This is the piece that melts. Two work in parallel in a 100 A, 500 V AC fuse link packed with quartz sand, so 600,000 a year.

Its ends are welded to two copper end plates whose outer faces are 55.3 mm apart. Each plate has a window edge 2.7 mm from the link's axis, 9.6 mm long and rounded 0.2 mm, for the piece to lie on. The ceramic wall behind the plate backs the welds between 7.5 and 9.35 mm from the axis. Nothing there may reach past 10.2 mm.

The piece is threaded in through one window, 1.5 mm nearer the axis than it ends up. The bore is 15 mm.

Each piece should melt at 4,500 to 6,250 A²s and lose under 4.7 W at 50 A. An arc holds off about 100 V. A tin band, 9 x 3 x 0.4 mm, centred 2.5 mm from mid-length, must open it on a slow overload. The ceramic grows 0.05 mm less than copper at each heating.

Bare half-hard copper, 9 x 0.15 mm, is punched and formed from coil. Copper melts at about 90,000 A²s per mm⁴, so two 0.8 mm bridges give (2 × 0.8 × 0.15)² × 90,000 = 5,200 A²s.

Five rows of bridges put five arcs in series, to hold off about 500 V. The rows are 9 mm apart, and the middle one lies beside the tin, which dissolves its bridges. Between rows the strip keeps its full width, to hold the loss down.

The necks would take the yielding as the copper grows, so an outward V, 23 mm either side of the middle, bends instead. It is 1.4 mm high, which still passes the window.

Both ends fold outward and reach 9 mm from the axis, 10.1 mm at their corners, over the ceramic wall. The lower end stays straight until the strip is threaded. A 1.5 mm hole in the upper end takes the die's pilots and is clear of the welds.

The model, in CadQuery:

```python
"""Element, as fitted. Notched strip along z, both ends folded toward +y; y = 0 is its middle plane, and the link's axis is at y = -2.625."""

import math

import cadquery as cq

LENGTH = 57.6  # +-0.3, inside the standard's 58 +0.1 -2
CAP_FLOOR = 0.5
INNER_FLOOR = 0.4
WINDOW_W = 5.4
DISC_T = 0.5
STRIP_W, STRIP_T = 9, 0.15
ROWS, ROW_PITCH = 5, 9  # one arc for each 100 V
SLOT_L, SLOT_W = 3.8, 1
BRIDGE = 0.8  # two in each row of a strip
VEE_Z, VEE_H = 23, 1.5  # an outward 90 degree V near each end takes the growth with heat off the necks
FOLD_R = 0.2  # inside, of every bend, and of the window's edge
TAB_Y = 9  # from the axis: a folded end reaches over the tube's wall, which backs its two welds
PILOT_D, PILOT_Y = 1.5, 2.5  # hole for the die's pilots in the upper end, clear of the welds
TUBE_L = LENGTH - 2 * (CAP_FLOOR + DISC_T + STRIP_T + INNER_FLOOR)
SPAN = TUBE_L + 2 * INNER_FLOOR  # over the inner caps
TAB_Z = (SPAN + STRIP_T) / 2  # a folded end's middle plane from the middle row
MID_R = FOLD_R + STRIP_T / 2
STRIP_Y = (WINDOW_W - STRIP_T) / 2  # a strip's middle plane from the axis
TAB = TAB_Y - STRIP_Y
NOTCH_X = SLOT_L / 2 + BRIDGE  # a notch's root from the strip's centre line


def block(d):
    """Solid between the folded ends, its bent face at d from the strip's middle plane."""
    shift = d * math.tan(math.radians(22.5))
    upper = [
        (d, VEE_Z - VEE_H - shift),
        (VEE_H + d * math.sqrt(2), VEE_Z),
        (d, VEE_Z + VEE_H + shift),
        (d, TAB_Z - d),
        (TAB, TAB_Z - d),
    ]
    lower = [(y, -z) for y, z in reversed(upper)]
    return (
        cq.Workplane("YZ", origin=(-STRIP_W / 2, 0, 0))
        .polyline(lower + upper)
        .close()
        .extrude(STRIP_W)
        .edges("|X")
        .edges(">>Y[1]")  # tips of the Vs
        .fillet(MID_R + d)
        .edges("|X")
        .edges("<<Y")  # feet of the Vs and the end folds
        .fillet(MID_R - d)
    )


strip = block(-STRIP_T / 2).cut(block(STRIP_T / 2))

slots = (
    cq.Workplane("XZ", origin=(0, STRIP_T, 0))
    .rarray(1, ROW_PITCH, 1, ROWS)
    .slot2D(SLOT_L, SLOT_W)
    .extrude(2 * STRIP_T)
)
notches = (
    cq.Workplane("XZ", origin=(0, STRIP_T, 0))
    .rarray(STRIP_W, ROW_PITCH, 2, ROWS)
    .slot2D(STRIP_W - 2 * NOTCH_X, SLOT_W)
    .extrude(2 * STRIP_T)
)
pilot = (
    cq.Workplane("XY", origin=(0, PILOT_Y, TAB_Z - STRIP_T))
    .circle(PILOT_D / 2)
    .extrude(2 * STRIP_T)
)

result = strip.cut(slots).cut(notches).cut(pilot)
```
